A push rod closes the jaws of a laparoscopic instrument, moving up to 4.35 mm forward under as much as 900 N. All positions count from its front end. At each end it meets a socket tapped M3 × 0.5 for 4.7 mm, then 2.5 mm across to a floor; the floors are 325.65 mm apart. Two PTFE guides, 8 mm long with a 3.05 mm bore, must stay on it at 105.5 and 165.5 mm, and they slide in a tube of 8 mm bore. From 278 mm on it runs in a 3.2 mm hole behind an O-ring for a 3 mm rod. The clevis, with a 6 mm bore, is slid over it from the rear before the guides. Wet service and steam at 134 °C; 1,500 a year.

Buckling decides here. The longest free span, from the rear guide to the 3.2 mm hole, is 109 mm at full stroke. For a 3 mm steel rod with one end held in direction, 2.05π²EI/L² gives about 1,300 N against 900 N. Hard-drawn 304 wire comes smooth enough for the O-ring and needs no turning along its length.

Each end has a 2.3 mm point, 2 mm long, ahead of an M3 thread. The point bottoms in the socket and takes the push at 900 / 4.15 ≈ 217 MPa, and it fixes the length between the two end pieces.

The guides sit between small ears, pinched up from the wire at each end of a guide. The ears measure 3.7 mm across and 0.7 mm thick, enough to stop a 3.05 mm bore. A core 2.2 mm wide stays whole between them, so pinching hardly lengthens the rod.

CAD program (FreeCAD, mm):

```python
"""Rod."""

import FreeCAD as App
import Part
from FreeCAD import Vector

WORKING_L = 330
EDGE = 0.3  # chamfer of turned ends
PIVOT_X = 33
FORK_AT = (-2, 12)
FORK_D = 4.5
JAW_L = 38.5
CAM_X = 13
CLEVIS_L = 22
KNOB_L = 30.5
HUB_NECK_TO = -29
ROD_D = 3
ROD_IN = 5.5
POINT_D = 2.3
POINT_L = 2
TIP_L = 16
COLLAR_L = 7
NECK_L = FORK_D + 0.2
GUIDE_PITCH = 60
GUIDE_L = 8
PINCH_L, PINCH_W, PINCH_T, PINCH_CORE = 1.5, 3.7, 0.7, 2.2  # two ears are pinched up at each end of a guide; the core stays whole, so the rod keeps its length
JAW_X = -KNOB_L - WORKING_L + JAW_L
TUBE_X = JAW_X + CLEVIS_L
TUBE_L = HUB_NECK_TO - TUBE_X
END_X = PIVOT_X + FORK_AT[0] - NECK_L / 2 - COLLAR_L
ROD_X = JAW_X + CAM_X + TIP_L - ROD_IN
ROD_L = END_X + ROD_IN - ROD_X
GUIDE_AT = [(TUBE_L + side * GUIDE_PITCH) / 2 for side in (-1, 1)]


def turned(outline):
    """A solid of revolution about X from (place, diameter) pairs."""
    points = [Vector(place, d / 2, 0) for place, d in outline]
    face = Part.Face(Part.makePolygon(points + points[:1]))
    return face.revolve(Vector(0, 0, 0), Vector(1, 0, 0), 360)


def rod_blank():
    end = [(0, 0), (0, POINT_D), (POINT_L - EDGE, POINT_D), (POINT_L, ROD_D)]
    return turned(end + [(ROD_L - x, d) for x, d in end[::-1]])


def centred_box(length, width, height, x, y):
    """A box centred on (x, y, 0)."""
    corner = Vector(x - length / 2, y - width / 2, -height / 2)
    return Part.makeBox(length, width, height, corner)


pinch_at = [
    x + GUIDE_L / 2 + side * (GUIDE_L + PINCH_L) / 2
    for x in GUIDE_AT
    for side in (-1, 1)
]
flats = [
    centred_box(PINCH_L, ROD_D, ROD_D, x, side * (PINCH_CORE + ROD_D) / 2)
    for x in pinch_at
    for side in (-1, 1)
]
ears = [centred_box(PINCH_L, PINCH_W, PINCH_T, x, 0) for x in pinch_at]

result = rod_blank().cut(flats).fuse(ears).removeSplitter()
Part.show(result)
```
